A heater's wire guard hangs on hooks and comes free if it is lifted by about 10 mm. Children will try. This part has to stop them, yet let a service engineer take the guard off with one screwdriver.

Datum: an M5 screw thread in a flat steel rim, with the rim's outer face as zero depth. The guard's top wire is 4.5 mm thick and runs level. Its upper edge lies 11.75 mm below the screw's axis, and it occupies depths from 6 to 10.5 mm in front of the rim. The wire's ends are welded together straight below the screw, and that joint should be hidden.

Guards vary a little in height, so the part must settle on the wire before it is tightened. It sits outdoors beside the hot head. Three per heater make 60,000 a year.

The part must reach out over the wire and down in front of it, so it is a strip with two bends. Stainless steel 430, 1 mm thick, stands rain and heat without a coating, and a progressive die makes it.

The screw passes through an upright slot of 8.5 × 5.5 mm. That gives the 5 mm screw 3.5 mm of travel: the bracket is slid down until its step rests on the wire, and then tightened. Even with the screw loose the guard can rise only by that travel, well short of the 10 mm that frees it.

The step clears the wire's front by 0.7 mm. A lip with a 7 mm flat then hangs down past the 4.5 mm wire, so the wire cannot be pulled forward from under it.

The lower part is 30 mm wide and covers the welded joint. It tapers to a rounded top round the screw, which leaves no sharp corner to catch a hand.

CAD program (FreeCAD, mm):

```python
"""Guard bracket. Its screw is at the origin; y points up, and z out from the rim. It is slid down onto the guard's top wire, and reaches down in front of it."""

import FreeCAD as App
import Part
from FreeCAD import Vector

WING_T = 2
M5_CLEAR = 5.5
TOP_SCREWS = 1757  # up the face
GUARD_BOTTOM = 713
GUARD_MARGIN = 15
ROWS, ROW_PITCH = 41, 25
FRAME_D = 4.5
BAR_D = 4
GUARD_H = (ROWS - 1) * ROW_PITCH + 2 * GUARD_MARGIN
KEEPER_W, KEEPER_T, KEEPER_R = 30, 1, 12  # the guard bracket
KEEPER_TRAVEL = 3  # between the centres of the slot's ends

t = KEEPER_T
drop = TOP_SCREWS - GUARD_BOTTOM - GUARD_H - FRAME_D / 2 - 2 * t
back = KEEPER_R + 1
step = -drop - 2 * t  # the step's underside, which rests on the wire
tip = step - t - 7
top = WING_T + BAR_D + FRAME_D - 3 * t + 0.7 + 4 * t


def fillet_at(shape, radius, *points):
    """Fillet the edges whose middles are nearest to the points."""
    edges = [
        min(shape.Edges, key=lambda e: e.CenterOfMass.distanceToPoint(p))
        for p in points
    ]
    return shape.makeFillet(radius, edges)


# The bent sheet, from the side
profile = [
    (back, 0), (step, 0), (step, top - t), (tip, top - t),
    (tip, top), (step + t, top), (step + t, t), (back, t),
]
wire = Part.makePolygon([Vector(-KEEPER_W / 2, y, z) for y, z in profile + profile[:1]])
bracket = Part.Face(wire).extrude(Vector(KEEPER_W, 0, 0))
for y, z, r in (
    (step, 0, 2 * t),
    (step + t, t, t),
    (step, top - t, t),
    (step + t, top, 2 * t),
):
    bracket = fillet_at(bracket, r, Vector(0, y, z))

# Its outline, from the front
corners = [
    (-KEEPER_W / 2, tip), (KEEPER_W / 2, tip), (KEEPER_W / 2, -drop),
    (KEEPER_R - 1, back), (1 - KEEPER_R, back), (-KEEPER_W / 2, -drop),
]
wire = Part.makePolygon([Vector(x, y, -2 * top) for x, y in corners + corners[:1]])
outline = Part.Face(wire).extrude(Vector(0, 0, 4 * top))
outline = fillet_at(
    outline, KEEPER_R - 1, Vector(KEEPER_R - 1, back, 0), Vector(1 - KEEPER_R, back, 0)
)
outline = fillet_at(
    outline, 3, Vector(-KEEPER_W / 2, tip, 0), Vector(KEEPER_W / 2, tip, 0)
)

r = M5_CLEAR / 2
c = KEEPER_TRAVEL / 2
slot_sides = [
    Part.Arc(Vector(r, c, 0), Vector(0, c + r, 0), Vector(-r, c, 0)),
    Part.LineSegment(Vector(-r, c, 0), Vector(-r, -c, 0)),
    Part.Arc(Vector(-r, -c, 0), Vector(0, -c - r, 0), Vector(r, -c, 0)),
    Part.LineSegment(Vector(r, -c, 0), Vector(r, c, 0)),
]
slot = Part.Face(Part.Wire([s.toShape() for s in slot_sides])).extrude(Vector(0, 0, t))

result = bracket.common(outline).cut(slot)
Part.show(result)
```
